Design the piece that joins a small motor to the rotor of a 4000 rpm bench centrifuge. Heights are in mm from the end of the motor's shaft.

The shaft is 3.17 in diameter, with a flat 1.2 from its axis between −10 and 0. Screw heads on the motor reach up to −11.1.

Two interchangeable rotors share one seat: a cone 11 wide at 3.5 and 7.2 wide at 8.5, a socket of 11.3 below it, and a 6.8 hole through the top face at 10. A bought pin, 2.5 × 16, lies across at 1.25 and turns the rotor with both ends.

An M6 hand nut bears on the top face, tightened with up to 1.5 N m. A rotor caught on its teeth stands 6.6 higher; the nut must then find no thread.

An unpaired tube pulls sideways with 19 N, and a hand may press down with 50 N. 20,000 a year.

The rotor must run true, so bore, cone, thread and body are turned in one chucking, from brass C360, which cuts freely. The blind bore of 3.2 mm leaves 0.03 mm on the shaft.

The cone's half-angle is atan(1.9/5) = 21°. At a friction of 0.3 anything under 17° would wedge, so the rotor lifts off by hand.

The cross hole is reamed to 2.48 mm, because only its grip holds the spinning pin. The pin rests on the shaft's end, which sets the rotor's height and carries a hand's push.

The stud ends at 16, so it stands 6 mm above a seated rotor and stays below one that is 6.6 mm too high. At its root is a thread relief of 4.8 mm. There 1.5 N m on the nut pulls with about 1500 / (0.2 × 6) = 1250 N, or 69 MPa.

The 11 mm body leaves 4.3 mm outside the shaft's flat, enough to bury a 4 mm M3 set screw.

The part in OpenSCAD (millimetres):

```openscad
// Hub, drawn from its lower end: z = 0 is 10 below the end of the motor's shaft.
// Names that begin with z_ are heights above the bench, where the shaft ends at 66.

$fn = 96;

z_rotor = 76;
shaft_length = 15;
z_motor = 51;
z_hub = z_motor + 5;
hub_d = 11;
hub_bore = 3.2;
set_screw_z = 5;
cone_top_d = 7.2;
cone_h = 5;
seat_gap = 1.5;
stud_d = 6;
stud_h = 7.5;
relief_d = 4.8;
relief_h = 1.6;
hub_h = z_rotor - seat_gap - cone_h - z_hub;
dowel_d = 2.5;
dowel_hole = 2.48;
z_dowel = z_motor + shaft_length + dowel_d / 2;  // the drive pin rests on the shaft's end, and so sets the rotor's height

hub_length = hub_h + cone_h + stud_h;
hub_edge = 0.5;
reamed = z_dowel - z_hub;
drilled = hub_bore - 0.1;
hub_profile = [
    [stud_d / 2 - hub_edge, hub_length],
    [stud_d / 2, hub_length - hub_edge],
    // Thread relief
    [stud_d / 2, hub_h + cone_h + relief_h],
    [relief_d / 2, hub_h + cone_h + relief_h],
    [relief_d / 2, hub_h + cone_h],
    [cone_top_d / 2, hub_h + cone_h],
    [hub_d / 2, hub_h],
    [hub_d / 2, 0]
];
bore_depth = reamed + 0.7 + 0.3 * drilled;  // to the drill's point

module hub() {
    difference() {
        rotate_extrude()
            polygon(concat([
                [hub_bore / 2, 0],
                [hub_bore / 2, reamed],
                [drilled / 2, reamed],
                [drilled / 2, reamed + 0.7],
                [0, bore_depth],
                [0, hub_length]
            ], hub_profile));

        // The drive pin's hole, and the M3 hole for the set screw
        translate([0, 0, z_dowel - z_hub])
            rotate([90, 0, 0])
                cylinder(d = dowel_hole, h = 2 * hub_d, center = true);
        translate([0, 0, set_screw_z])
            rotate([0, 90, 0])
                cylinder(r = 1.5, h = hub_d);
    }
}

hub();
```
